When a robot arm's control fails, this part has to catch the swinging turret, after the drives are cut, by absorbing 565 J without damage to the iron post that it stands in; it is then replaced. Taking the post's top as datum, the post has room for a socket up to 55 mm deep and bears 28 kN at the striker's height, the striker's lower edge passes 45 mm up, and other turret parts pass 63 mm up; a urethane sleeve, 40 mm outside, surrounds the exposed length. The drive alone can press with 14 kN, which must not fold the part, and beyond 55° of lean the striker would ride over; 300 arms a year each need one.

Energy has to go into bending, so the steel must be ductile: S355, left soft. A round bar bends alike from both sides.

Diameter settles everything. At 25 mm the fully plastic moment is 25³/6 × 345 MPa = 898 N m. That is 20 kN at 45 mm, above the drive's 14 kN and with room below 28 kN for the steel to harden. The energy takes 565/898 = 0.63 rad, or 36° of lean. A 22 mm pin would give way at 13.6 kN, under the drive alone. A 28 mm pin would reach 28 kN before it hardened at all.

The length is 110 mm: 52 mm in the socket and 58 mm above. This overlaps the striker by 13 mm and stays 5 mm below the other turret parts.

The pin is turned 0.04 mm under 25 mm, to slip into a reamed socket. Both ends have 1 mm chamfers, and zinc keeps off rust.

The model, in CadQuery:

```python
"""Stop pin, upright; z = 0 is its lower end, 52 mm below the post's top."""

import cadquery as cq

FIT = 0.04  # off the pin's diameter, to slip into its reamed socket

STOP_PIN_D = 25
STOP_PIN_L = 110

pin = (
    cq.Workplane("XY")
    .circle(STOP_PIN_D / 2 - FIT / 2)
    .extrude(STOP_PIN_L)
    .faces("<Z or >Z")
    .edges()
    .chamfer(1)
)

result = pin
```
